Behind the trainer's screen are a tilt joint and a cable that patients shouldn't reach. Please enclose them. Take the screen's flat back as datum for depth, and the tilt axis for height.

The screen's back is 250 mm wide and reaches from 24 mm below the axis to 192 mm above. The axis lies 33 mm behind it. The joint's bolt reaches up to 40 mm to each side, and its steel yoke goes down to 17 mm below the axis. Four M4 standoffs on the VESA 75 pattern, centred 66 mm above the axis, end 74 mm behind the screen.

A round stem, 48 mm across, comes up from below to the joint; the yoke beside it is 51 mm wide. The screen tilts from 14 degrees forward of upright to 76 degrees back, and the stem must stay free throughout. Indoor use, wiped daily, 300 a year.

The stem sweeps through a right angle inside this cover, so the opening for it decides the shape. I make a deep tub, open towards the screen, with a slot through its lower wall and on into its back.

The slot is 55 mm wide at the screen and narrows slightly with depth, to clear the yoke. It runs up to 16 mm above the tilt axis, which leaves 1.5 mm to the stem when the screen is folded right back.

Left bare, the slot wouldn't keep patients out. With the screen upright it is open behind the stem, 52 mm wide and with a gap of 17 mm: fingers could reach the joint and the cable, and folding the screen would close that gap to 1.5 mm on them. So a pleated rubber gaiter closes the slot, a piece of its own that I order with this cover. It is strapped to the bare stem 75 mm below the axis. From there to its flange it spans 30 to 106 mm as the screen tilts, so it must draw out to 110 mm and fold up to 20 mm.

The gaiter's flange is glued on from outside round the slot's edge and, since the slot is open towards the screen, under the screen's lower rim too. It is 8 mm wide, which clears the heads of the cover's lower screws. I ask the screen's designer to keep a strip of 71 by 8 mm smooth under that rim, next to the back's rounded edge. The gaiter is slipped over the stem from below before the stem is fitted, and glued once the cover is on. The glue is an elastic one, which a knife cuts when the joint needs work; it is then renewed.

The tub is 112 mm wide, room for the bolt, and reaches from 20 mm below the axis to 119 mm above, past the upper standoffs. Its floor rests on the standoffs' ends, so it is 76.5 mm deep outside, and four M4 screws hold it.

It is injection moulded in ABS with a 2.5 mm wall. One degree of draft lets so deep a part leave the mould, and the outer edges are rounded by 8 mm for wiping.

The model, in build123d:

```python
"""Rear box."""

import math
from build123d import *

LOW = (Align.CENTER, Align.CENTER, Align.MIN)


def sin(a):
    return math.sin(math.radians(a))


def cos(a):
    return math.cos(math.radians(a))


def tan(a):
    return math.tan(math.radians(a))


TILT_Z = 1036
SCREEN_LEAN = 12
SCREEN_TILT = (-26, 64)
WALL, DRAFT = 2.5, 1  # mouldings
BLOCK_TOP = 924
HEAD_PLATE_T = 4
STEM_Z = BLOCK_TOP + HEAD_PLATE_T + 3
STEM_L = TILT_Z + 14 - STEM_Z
STEM = [(48, STEM_L)], [(33.4, STEM_L)]
SCREEN_N = -33
VESA_V = 66
VESA = [(y, VESA_V + v) for y in (-37.5, 37.5) for v in (-37.5, 37.5)]  # VESA 75
YOKE_T = 4
BOX_W, BOX_V, BOX_POST = 112, (-20, 119), 70
BOX_H = YOKE_T + BOX_POST + WALL


def outline(corners):
    """A polygon; a third number rounds that corner."""
    with BuildSketch() as sketch:
        Polygon(*[c[:2] for c in corners], align=None)
        for x, y, *r in corners:
            if r:
                fillet(sketch.vertices().sort_by_distance((x, y, 0))[0], r[0])
    return sketch.sketch


def rounded_box(x0, x1, y0, y1, r):
    return outline([(x0, y0, r), (x1, y0, r), (x1, y1, r), (x0, y1, r)])


def tub(sketch, height, edge, draft=DRAFT, wall=0, below=0):
    """A drafted body with a rounded top edge; with wall, the room inside it."""
    with BuildPart() as part:
        with BuildSketch(Plane.XY.offset(-below)):
            add(sketch)
            if wall or below:
                offset(amount=below * tan(draft) - wall / cos(draft), kind=Kind.INTERSECTION)
        extrude(amount=height - wall + below, taper=draft)
        fillet(part.faces().sort_by(Axis.Z)[-1].edges(), edge - wall)
    return part.part


def rear_box_bodies():
    plan, fold = rounded_box(-BOX_W / 2, BOX_W / 2, *BOX_V, 12), SCREEN_LEAN + SCREEN_TILT[1]
    end = (STEM[0][0][0] / 2 + 1.5 - (SCREEN_N + BOX_H - WALL) * cos(fold)) / sin(fold)  # the slot clears the stem when the screen is folded
    with BuildPart() as room:
        add(tub(plan, BOX_H, 8, wall=WALL, below=1))
        with BuildSketch(Plane.XZ.offset(-end)):  # a gaiter, glued on round this slot, keeps fingers out
            add(outline([(-27.5, -1), (27.5, -1), (26, BOX_H), (-26, BOX_H)]))
        extrude(amount=100)
        with Locations([(y, v, BOX_H - WALL - 1) for y, v in VESA]):
            Cylinder(2.25, WALL + 1, align=LOW)
    return tub(plan, BOX_H, 8), room.part


bodies = rear_box_bodies()
mirrored = False

outer, room = bodies
with BuildPart() as part:
    add(outer)
    add(room, mode=Mode.SUBTRACT)
    if mirrored:
        mirror(about=Plane.XZ, mode=Mode.REPLACE)

result = part.part
```
